- Guides the return spring of a spindle lock and stops its slide when released.
- Datum: a flat face on a steel cover, with a reamed hole of 3.98 mm square to it. The wall there is 7 mm thick; behind it a shaft spins at 1,720 rpm.
- The slide's upright lug is 2 mm thick with a 4.5 mm hole. Released, its outer face must stop 24 mm from the datum; pushed in, it moves 13 mm closer.
- Spring between face and lug: 4.6 mm inside, 5.6 outside, up to 10 N.
- The slide has to go on after the pin is in place.
- Wood dust, and a light stroking motion of the whole unit.
- 1,500 machines a year, one in each.

The pin carries 10 N, so fit and length matter and strength doesn't. I turn it from 4 mm free-cutting steel and blacken it against rust.

One end is pressed 6 mm into the cover. That stops 1 mm short of the bore where the shaft spins. It is knurled, to hold in the reamed hole, and chamfered to start straight.

The 4 mm shank slides inside the spring with 0.6 mm to spare and through the lug's hole with 0.5. A groove, 3.2 mm across and 0.7 wide, starts exactly 24 mm from the face. A small E-clip snaps into it once spring and slide are on, and the lug stops against that. A head could not do this, because the slide goes on last.

Another 3.3 mm of pin beyond the groove backs the clip, and its chamfered tip leads the lug on. The whole pin is 34 long.

The part in OpenSCAD (millimetres):

```openscad
// Lock pin. z = 0 is the cover's flat face, the floor of a notch; the end below it is pressed in, and its knurl isn't drawn. It guides the spring, and its clip stops the slide.

$fn = 96;

CLIP_GROOVE_D = 3.2;
CLIP_GROOVE_W = 0.7;
LOCK_LUG_Y = -44;
NOTCH_Y = -20;
LOCK_PIN_D = 4;
LOCK_PIN_SEAT = 6;

LOCK_GROOVE = NOTCH_Y - LOCK_LUG_Y;

rim = LOCK_GROOVE + CLIP_GROOVE_W;
end = LOCK_GROOVE + 4;

// Revolves (diameter, z) points about the z axis.
module turned(profile) {
    rotate_extrude()
        polygon([for (p = profile) [p[0] / 2, p[1]]]);
}

turned([
    [0, -LOCK_PIN_SEAT],
    [LOCK_PIN_D - 1, -LOCK_PIN_SEAT],
    [LOCK_PIN_D, 0.5 - LOCK_PIN_SEAT],
    [LOCK_PIN_D, LOCK_GROOVE],
    [CLIP_GROOVE_D, LOCK_GROOVE],
    [CLIP_GROOVE_D, rim],
    [LOCK_PIN_D, rim],
    [LOCK_PIN_D, end - 0.5],
    [LOCK_PIN_D - 1, end],
    [0, end]
]);
```
